The control console of a museum robot is an open recess with a painted sheet wall at the back. People put phones and keys on its floor and push them against the wall's foot. Two low guards are to take those knocks.

- Floor: a 6 mm plate. For each guard it has two 4.5 mm holes, 36 mm apart, in a line 6 mm in front of the wall's face.
- The guard must touch the wall, so that nothing slips between.
- Over each guard's outer end a screw head stands on the wall's face; its lower edge is 13 mm above the floor. The guard stays below it.
- No fastener may show from above, and the guard comes off from below.
- Control knobs begin 64 mm in front of the wall; leave 40 mm before them for fingers.
- Hands brush over it, so no sharp edges; black, to match the floor.
- Number: 4 a year.

A plain bar is enough: 6061 flat, 12 mm deep, sawn to 52 mm and powder-coated black. With the holes 6 mm from the wall, a 12 mm bar centred on them just touches it, and the knobs keep 52 mm of free floor.

The length carries each hole 8 mm in from the ends.

The height is 11 mm, which stays 2 mm below the screw head on the wall. M4 screws come up through the floor plate, and an M4 × 10 reaches 4 mm into the block. The threads are 6 mm deep and their drill about 8, which leaves nearly 3 mm of solid metal on top, so nothing shows.

The four upper edges have a 2 mm chamfer, for the hand and for the coating. The four upright edges have the same: a hand meets the front ones, and left square they would miss the call for no sharp edges. With all four alike the block fits either way round, and 48 mm of its back still touches the wall.

The model, in CadQuery:

```python
"""Foot block. The origin lies on the floor plate, midway between the two holes and 6 mm in front of the wall's face; x runs along the wall, and z up."""

import cadquery as cq


def both(*points):
    """The points, and their mirror images across x = 0."""
    return [(side * x, *rest) for side in (1, -1) for x, *rest in points]


PITCH = {2: 0.4, 3: 0.5, 4: 0.7, 5: 0.8, 6: 1, 8: 1.25, 10: 1.5}
FOOT_BLOCK = (52, 12, 11)
FOOT_CHAMFER = 2
FOOT_BLOCK_SCREWS = both((18, 0))


def tapped(work, d, depth):
    """Blind threads, drilled three pitches deeper."""
    return work.cboreHole(round(d - PITCH[d], 1), d, depth, depth + 3 * PITCH[d])


block = (
    cq.Workplane("XY")
    .box(*FOOT_BLOCK, centered=(True, True, False))
    .edges("|Z")
    .chamfer(FOOT_CHAMFER)
    .faces(">Z")
    .edges()
    .chamfer(FOOT_CHAMFER)
)
screws = block.faces("<Z").workplane(origin=(0, 0, 0)).pushPoints(FOOT_BLOCK_SCREWS)
block = tapped(screws, 4, 6)

result = block
```
